Air at up to 7 bar drives this part up and down a 32 mm bore to work a gripper's jaws. Measured from its underside at the lower stop, an 18 mm pad, the bore's roof is 17.3 mm up, with a 14.4 mm opening in the middle, and the stroke has to be 9 mm. Air enters by side passages that end 0.8 mm up and begin again at 14.8 mm; the bore is wider below 1.5 mm. It carries an O-ring 27 x 2.5, a ring magnet 28 x 18 x 1.5, glued on, for position switches, and a 10 mm rod on top, clamped by a countersunk M5 screw from below and sealed by an O-ring 5 x 1 round that screw. We need 1,000 a year.

Height follows from the stops: 17.3 less 9 mm of stroke leaves 8.3 mm. The magnet must work switches outside, so the piston is non-magnetic 6061-T6, turned from bar in two set-ups and anodised.

The disc is 31.6 mm across and 6.5 mm thick. It rides on its O-ring, 0.2 mm clear of the wall, so metal does not rub on metal. The ring's groove lies 1.6 to 4.9 mm up, which keeps the seal between the two air passages at both ends of the stroke.

A 17.9 mm hub centres the magnet and rises 1.8 mm. It meets the roof first and leaves the magnet 0.3 mm clear, since magnets chip when struck.

The rod stands in a counterbore 2.5 mm deep. A countersink in its floor holds the small O-ring, which seals screw, rod and piston at once. The screw's head is sunk by 0.2 mm, so the piston lands on its own face.

The part in OpenSCAD (millimetres):

```openscad
// Piston.

$fn = 96;
eps = 0.01;

EDGE = 0.3;  // broken edges and hole mouths
LEAD = 0.5;  // chamfer on the disc's upper rim, measured radially, over which the O-ring slides on
SEAL_LEAD = 30;  // degrees, where a seal enters
M5 = 5;
M5_CLOSE = 5.3;
PISTON_STROKE = 9;
ROOF_Z = 27.5;
RING_Z = 2.6;
RING_T = 1.5;
PLUG_T = 4.6;
PLUG_PAD_H = 1.5;
PLUG_Z = RING_Z + RING_T;
PISTON_D = 31.6;  // it rides on its seal, clear of the bore
PISTON_T = 6.5;
PISTON_GROOVE_D = 27.8;
PISTON_GROOVE_W = 3.3;
PISTON_LOW = PLUG_Z + PLUG_T + PLUG_PAD_H;
PISTON_H = ROOF_Z - PISTON_STROKE - PISTON_LOW;
MAGNET_BORE = 18;
HUB_D = MAGNET_BORE - 0.1;  // the hub centres the magnet and is the upper stop
ROD_SEAT_D = 10;
ROD_SEAT_DEPTH = 2.5;
SINK_D = 11.2;
SINK_BELOW = 0.2;
CRUSH = 1.4;
LEAD_RUN = 1 / tan(SEAL_LEAD);
PISTON = [
    [HUB_D / 2 - EDGE, PISTON_H], [HUB_D / 2, PISTON_H - EDGE], [HUB_D / 2, PISTON_T],
    [PISTON_D / 2 - LEAD, PISTON_T], [PISTON_D / 2, PISTON_T - LEAD * LEAD_RUN],
    [PISTON_D / 2, EDGE], [PISTON_D / 2 - EDGE, 0],
];

// 90 degree countersink, radius r at z = 0, narrowing downwards
module countersink(r) {
    translate([0, 0, -r])
        cylinder(h = r + eps, r1 = 0, r2 = r + eps);
}

// With an O-ring groove, a seat for the rod, and countersinks for the screw's seal and head
module piston() {
    difference() {
        rotate_extrude()
            difference() {
                polygon(concat([[0, 0], [0, PISTON_H]], PISTON));
                translate([PISTON_GROOVE_D / 2, (PISTON_T - PISTON_GROOVE_W) / 2])
                    square([PISTON_T, PISTON_GROOVE_W]);
            }

        // rod seat
        translate([0, 0, PISTON_H - ROD_SEAT_DEPTH])
            cylinder(h = ROD_SEAT_DEPTH + eps, d = ROD_SEAT_D);
        translate([0, 0, PISTON_H])
            countersink(ROD_SEAT_D / 2 + EDGE);

        // screw hole
        translate([0, 0, -eps])
            cylinder(h = PISTON_H + 2 * eps, d = M5_CLOSE);

        // screw's seal
        translate([0, 0, PISTON_H - ROD_SEAT_DEPTH])
            countersink(M5 / 2 + CRUSH);

        // screw's head
        rotate([180, 0, 0])
            countersink(SINK_D / 2 + SINK_BELOW);
    }
}

piston();
```
